An aluminium block grips a 12 mm instrument arm in a slit eye. This part, turned by a hand knob, draws the slit shut. Datum: the block's outer face, on the screw's axis.

- Block: 6.6 mm clearance hole to the slit, whose far side is 14.75 mm deep; from there an M6 thread to 25 mm.
- Knob: glass-filled nylon, 46 mm across, with an 11 mm hub. Its blind bore is 5.5 mm across and 13 mm deep, and it is pressed on hot for good.
- At least 6 mm of finger room between knob and block.
- Normal tightening 1.2 N m, worst 2 N m. The pull on the jaw is then about 0.9 and 1.5 kN.
- Used daily with wet hands.
- Yearly need: 1,500.

Bare hands and splashes call for stainless, and 303 turns well. Everything is round about one axis, so it is one turned piece from bar, 43 mm long.

The M6 end is 23 mm long. That leaves about 7.5 mm of full thread beyond the slit, over one diameter, and 2 mm short of the thread's end. Its tip is chamfered to 4.6 mm to find the hole.

An 11 mm collar bears on the block. Round the 6.6 mm hole it has 61 mm² of face, so 1.5 kN presses the aluminium with only 25 MPa. The collar is 8 mm long, which gives the finger room and a shoulder of the hub's own diameter for the knob to seat on.

The last 12 mm is knurled at 5.6 mm, 0.1 mm over the knob's bore, so the softened nylon flows into the knurl. At 2 N m the shear there is about 3.4 MPa.

CAD program (OpenSCAD, mm):

```openscad
// Clamp screw.

$fn = 96;

CLAMP_L = 23;
CLAMP_NECK = 11;
KNOB_GAP = 8;
KNURL_D = 5.6;
KNURL_L = 12;

end = KNOB_GAP + KNURL_L;

// Revolves an outline of [diameter, z] points.
module turned(outline) {
    rotate_extrude()
        polygon([for (p = outline) [p[0] / 2, p[1]]]);
}

turned([
    [0, -CLAMP_L],
    [4.6, -CLAMP_L],
    [6, 0.7 - CLAMP_L],
    [6, 0],
    [CLAMP_NECK, 0],
    [CLAMP_NECK, KNOB_GAP],
    [KNURL_D, KNOB_GAP],
    [KNURL_D, end - 0.5],
    [KNURL_D - 1, end],
    [0, end]
]);
```
